Two CEE 7/4 or 7/7 plugs enter a wall-mounted splashproof socket through this front half, which also carries a lid over each; z runs from the wall, x and y from the middle of the box, with the plug axes at y = ±27.5. It closes a 70 x 115 base at z = 34 (tongue 1 x 1.5, set in 1.2) with 2.9 screws into bosses at ±(18.3, 48.2), top z = 30; it gives each plug a well 38 to 39 across from z = 50 to 32.5, where pin collars of 9.8 stand 9.5 each side of the axis in y, and lets through earth arms 3.7 wide with tips 14.5 and outer faces 20 from the axis in x. Each lid turns on eyes of 4.2 at x = 29, z = 43, in legs 46.9 apart over their outer faces, and at 101 degrees can press 250 N on a stop at x = 24.5 and 135 N on each eye. Its spring waits wound on a lug inside the lid and, once the lid is pressed in, bears on the same stop; a steel leaf 0.3 thick, which throws the open lid back, is pressed into the cover by a foot 5.5 wide, at x = 16.5 to 22 and z = 40.4 to 36, 19.6 from the plug axis toward -y. Plugs push with 100 N, spray falls at -25 to +40 °C, and 200,000 are needed yearly.

PC V0 suits both the frost and the lids that snap on, and one injection moulding makes wells, recesses and hinge pivots together.

Each well has a raised rim, 4.8 above the recess floor, so water in the recess runs round it. The wells taper from 39 to 38.2, which gives draft within the plug standard.

The pivots are 4 across and reach 0.85 into the lid's eyes. Their tops slope at 30 degrees to the side wall to lead the legs over them; they are flat below, where a short slide forms them.

The earth slots are 4.2 wide, 0.25 clear at each side of an arm, and hooded on top. The tips stand further in than the slots, so the slots flare by 1.2 at the bottom to spread the tips as the cover comes down.

The screw heads sit in recess corners, under the lids. Round the seam, a rebate takes the base's tongue.

The model, in FreeCAD:

```python
"""Cover."""

import FreeCAD as App
import Part
from FreeCAD import Vector
from math import cos, radians, sin, tan

WIDTH, LENGTH, CORNER = 70, 115, 9.5
SEAM, TOP, CROWN, EDGE = 34, 52.8, 140, 4.5
DRAFT, FINE = 1.25, 0.6
PITCH = 55
HEAD_ROOM, COVER_SCREWS = 5.9, ((-18.3, -48.2), (18.3, 48.2))
WALL = 2.2
SKIN = 1.6
THIN = 1.5
TONGUE, TONGUE_H, GAP = 1, 1.5, 0.15  # labyrinth at the seam
SCREW_SEAT = 40.5
BOSS_TOP = 30
CLEAR = 3.2
DEEP = 20  # a level below all that hangs from the cover
RECESS_Z, RECESS_FRONT, RECESS_HALF, RECESS_R = 45.2, -28.2, 23.75, 7
SCALLOP_Z, SCALLOP_HALF, SCALLOP_RISE, SCALLOP_FALL = 46.8, 18, 3.7, 0.25
TROUGH_X, TROUGH_R, LEDGE_Z, SILL_Z, OPEN = 23.3, 7.1, 38.7, 38.5, 101
PIVOT_X, PIVOT_Z, PIVOT_D, PLAY = 29, 43, 4, 0.2
PIVOT_Y = 22.6
PIVOT_FLAT = 0.8
LEAD_IN = 30
RIM_Z, WELL_DEPTH, WELL_D, RIM_D = 50, 17.5, 39, 41.2
WELL_Z = RIM_Z - WELL_DEPTH
PIN_Y = 9.5
COLLAR_HOLE = 10.4
GUIDE_SPAN, GUIDE_GAP, GUIDE_Z = 33.5, 6, 47.3
SLOT_W, SLOT_X, SLOT_Z, HOOD_W = 4.2, (15.3, 22.2), 48.4, 9
FLARE = 1.2  # leads the earth tips into their slots from below
HEEL_X = 34.8
HEEL_Z = 39.5
NOTCH_W = 10
STOP_X = PIVOT_X + (HEEL_X - PIVOT_X) * cos(radians(OPEN)) + (HEEL_Z - PIVOT_Z) * sin(radians(OPEN))
LEAF_Y = -19.6
TIP_EDGE = ((-12.5, 3.5), (-12.5, 2.4))
LEAF_FOOT, LEAF_SEAT, LEAF_END, LEAF_BITE = (TIP_EDGE[1][0], -7), -2.6, -7, 0.08  # pressed into a slot


def lean(height, angle=DRAFT):
    return height * tan(radians(angle))


def outline(width, length, radius, centre):
    """A rectangle, with rounded corners if it has a radius."""
    x, y = width / 2 - radius, length / 2 - radius
    corners = [centre + Vector(*corner) for corner in ((x, y, 0), (-x, y, 0), (-x, -y, 0), (x, -y, 0))]
    if not radius:
        return Part.makePolygon(corners + corners[:1])
    arcs = [
        Part.makeCircle(radius, corner, Vector(0, 0, 1), 90 * i, 90 * i + 90)
        for i, corner in enumerate(corners)
    ]
    edges = []
    for i, arc in enumerate(arcs):
        edges += [Part.makeLine(arcs[i - 1].Vertexes[-1].Point, arc.Vertexes[0].Point), arc]
    return Part.Wire(edges)


def prism(width, length, radius, z0, z1, draft, at=(0, 0)):
    """A block with rounded corners that has its sizes at z0 and narrows toward z1; a negative draft widens it."""
    start = outline(width, length, radius, Vector(*at, z0))
    if not draft:
        return Part.Face(start).extrude(Vector(0, 0, z1 - z0))
    inset = lean(abs(z1 - z0), draft)
    end = outline(width - 2 * inset, length - 2 * inset, radius and radius - inset, Vector(*at, z1))
    return Part.makeLoft([start, end], True, True)


def peg(d, z0, z1, draft, at=(0, 0)):
    """A round boss or hole that has the diameter d at z0 and narrows toward z1."""
    foot, way, high = Vector(*at, z0), Vector(0, 0, z1 - z0), abs(z1 - z0)
    if draft:
        return Part.makeCone(d / 2, d / 2 - lean(high, draft), high, foot, way)
    return Part.makeCylinder(d / 2, high, foot, way)


def bar(radius, x, z, y0, y1):
    """A round bar that lies along the cover, from y0 to y1."""
    body = Part.makeCylinder(radius, y1 - y0)
    body.Placement = App.Placement(Vector(x, y0, z), App.Rotation(Vector(1, 0, 0), -90))
    return body


def strip(points, half):
    """A profile in x and z, drawn out along the cover by half to each side."""
    corners = [Vector(x, -half, z) for x, z in points]
    return Part.Face(Part.makePolygon(corners + corners[:1])).extrude(Vector(0, 2 * half, 0))


def pair(body, pitch=PITCH):
    """Two copies of a body, side by side along the cover."""
    return [body.translated(Vector(0, y, 0)) for y in (-pitch / 2, pitch / 2)]


def crown(inset):
    """All that lies under the crowned top."""
    return bar(CROWN - inset, 0, TOP - CROWN, -LENGTH, LENGTH)


def plan(inset, z0, z1, draft=DRAFT):
    """The housing's outline at the seam, set in by inset."""
    return prism(WIDTH - 2 * inset, LENGTH - 2 * inset, CORNER - inset, z0, z1, draft)


def dome(inset):
    """The cover's outer form with its two finger scallops, set in by inset."""
    low, high = SCALLOP_Z - inset, SCALLOP_Z - inset + SCALLOP_RISE
    form = plan(inset, SEAM, TOP + 1).common(crown(inset))
    top = max(form.Faces, key=lambda face: face.CenterOfMass.z)
    form = form.makeFillet(EDGE - inset, top.Edges)
    x = RECESS_FRONT + 1
    left, right, peak = Vector(x, -SCALLOP_HALF, high), Vector(x, SCALLOP_HALF, high), Vector(x, 0, TOP + 5)
    dip = Part.BSplineCurve()
    dip.interpolate(
        Points=[left, Vector(x, 0, low), right],
        InitialTangent=Vector(0, 1, -0.1),
        FinalTangent=Vector(0, 1, 0.1),
    )
    wire = Part.Wire([dip.toShape(), Part.makeLine(right, peak), Part.makeLine(peak, left)])
    scallop = Part.Face(wire).extrude(Vector(-10, 0, -10 * SCALLOP_FALL))
    return form.cut(pair(scallop))


def lid_plan(grow, z0, z1, draft):
    """The outline of a recess, open toward the hinge, grown by so much at the recess floor."""
    grow -= lean(RECESS_Z - z0, draft)
    return prism(LENGTH + 2 * grow, 2 * (RECESS_HALF + grow), RECESS_R + grow, z0, z1, -draft, (RECESS_FRONT + LENGTH / 2, 0))


def recess(grow):
    """The room for one lid: recess, hinge trough with its stop, and the slot that the leaf stands in."""
    floor, front, stop, ledge, sill = RECESS_Z - grow, TROUGH_X - grow, STOP_X - grow, LEDGE_Z - grow, SILL_Z - grow
    trough = bar(TROUGH_R + grow, PIVOT_X, PIVOT_Z, -PITCH / 2, PITCH / 2).cut(
        Part.makeBox(stop, 2 * PITCH, TOP, Vector(0, -PITCH, 0))
    )
    room = strip(
        [(-WIDTH, floor), (front, floor), (front + 0.1, ledge), (PIVOT_X, ledge), (PIVOT_X, sill),
         (WIDTH, sill), (WIDTH, TOP + 1), (-WIDTH, TOP + 1)],
        PITCH / 2,
    ).fuse(trough)
    leaf_x = PIVOT_X + sum(LEAF_FOOT) / 2
    foot = LEAF_FOOT[1] - LEAF_FOOT[0] + 2 * grow
    return (
        room
        .fuse(prism(foot + 3.4, 2.4 + 2 * grow, 0.4 + grow, RECESS_Z, PIVOT_Z + LEAF_SEAT - grow, FINE,
                    (leaf_x + 0.7, LEAF_Y - 0.4)))
        .fuse(prism(foot - LEAF_BITE, 1.2 + 2 * grow, 0.4 + grow, PIVOT_Z + LEAF_SEAT, PIVOT_Z + LEAF_END - 0.5 - grow,
                    grow and FINE, (leaf_x, LEAF_Y)))
        .common(lid_plan(grow, DEEP, TOP + 1, FINE))
    )


def well():
    """The bore that takes a CEE 7/4 or 7/7 plug, with its bevelled guide ribs."""
    return (
        prism(WIDTH, GUIDE_SPAN, 0, GUIDE_Z - 1, WELL_Z, FINE)
        .fuse(prism(WIDTH, GUIDE_SPAN, 0, GUIDE_Z - 1, GUIDE_Z, -45))
        .fuse(prism(GUIDE_GAP, WIDTH, 0, WELL_Z, GUIDE_Z, -FINE))
        .fuse(prism(WIDTH, WIDTH, 0, GUIDE_Z, RIM_Z, 0))
        .common(peg(WELL_D, RIM_Z, WELL_Z, DRAFT))
    )


def pivot():
    """A pivot on the side wall of a recess, sloped on top to lead the lid's leg over it; a slide forms its flat and the shelf below."""
    flats = Part.makeBox(
        PIVOT_D, PITCH, PIVOT_D, Vector(PIVOT_X - PIVOT_D / 2 + PLAY, -PITCH / 2, PIVOT_Z - PIVOT_FLAT)
    )
    tip = Vector(PIVOT_X, PIVOT_Y, PIVOT_Z + 0.3)
    slope = Part.makeBox(PITCH, PITCH, PITCH, tip - Vector(PITCH / 2, PITCH / 2, 0))
    slope = slope.rotated(tip, Vector(1, 0, 0), 90 - LEAD_IN)
    return (
        bar(PIVOT_D / 2, PIVOT_X, PIVOT_Z, PIVOT_Y, RECESS_HALF + 1)
        .common(flats)
        .cut(slope)
        .fuse(prism(2 * PIVOT_D, 4, 0, SILL_Z, SEAM, -FINE, (PIVOT_X - PIVOT_D / 2, PIVOT_Y + 2)))
    )


def cover_outside():
    """The solid cover, with what is formed from above."""
    # rim and earth hoods
    hoods = (
        peg(RIM_D, RIM_Z, RECESS_Z - 1, -DRAFT)
        .fuse(prism(2 * TROUGH_X - 0.1, HOOD_W, 0.6, RECESS_Z - 1, RIM_Z, FINE))
        .common(crown(THIN + 0.1))
    )
    # ramp that lifts the spring off its lug as the lid is pressed in
    ramp = strip(
        [(STOP_X, LEDGE_Z), (TROUGH_X, LEDGE_Z + (STOP_X - TROUGH_X) / lean(1, LEAD_IN)), (TROUGH_X, LEDGE_Z)],
        NOTCH_W / 2,
    )
    stud = pivot()
    other_stud = stud.mirror(Vector(0, 0, 0), Vector(0, 1, 0))
    socket = recess(0).cut(hoods).cut(stud).cut(other_stud).cut(ramp).fuse(well())

    solid = dome(0).fuse(plan(WALL + GAP, SEAM, DEEP)).cut(pair(socket))
    for at in COVER_SCREWS:
        solid = solid.cut(peg(HEAD_ROOM, RECESS_Z, SCREW_SEAT, FINE, at))
    return solid


def cover_room():
    """What is formed from below: the hollow, the earth slots and the holes."""
    rebate = SEAM + TONGUE_H + PLAY
    walls = (
        recess(SKIN)
        .fuse(peg(WELL_D + 2 * SKIN, RECESS_Z, WELL_Z - THIN, DRAFT))
        .fuse(prism(2 * (SLOT_X[1] + SKIN), SLOT_W + 2 * SKIN, 0, RECESS_Z, SEAM + 1, FINE))
    )
    slot_at = (sum(SLOT_X) / 2, 0)
    slot = (
        prism(SLOT_X[1] - SLOT_X[0], SLOT_W, 0, SLOT_Z, DEEP, -FINE, slot_at)
        .fuse(prism(SLOT_X[1] - SLOT_X[0], SLOT_W, 0, WELL_Z - THIN + FLARE, WELL_Z - THIN - 1, -45, slot_at))
    )
    other_slot = slot.mirror(Vector(0, 0, 0), Vector(1, 0, 0))
    windows = slot.fuse([other_slot] + pair(peg(COLLAR_HOLE, WELL_Z, DEEP, 0), 2 * PIN_Y))

    room = dome(WALL).fuse(plan(WALL, SEAM, DEEP, 0)).cut(pair(walls))
    for at in COVER_SCREWS:  # pillars
        room = (
            room
            .cut(peg(HEAD_ROOM + 2 * THIN, RECESS_Z, SCREW_SEAT - 2, DRAFT, at))
            .cut(peg(CLEAR + 2 * WALL, SCREW_SEAT, BOSS_TOP, DRAFT, at))
            .fuse(peg(CLEAR, SCREW_SEAT, BOSS_TOP, -FINE, at))
        )
    # rebate for the tongue
    groove = (
        plan(WALL - TONGUE - GAP, rebate, DEEP, 0)
        .cut(plan(WALL + GAP, rebate, SEAM, 0))
        .cut(plan(WALL + GAP, SEAM, DEEP))
    )
    return room.fuse(groove).fuse(pair(windows))


result = cover_outside().cut(cover_room()).removeSplitter()
Part.show(result)
```
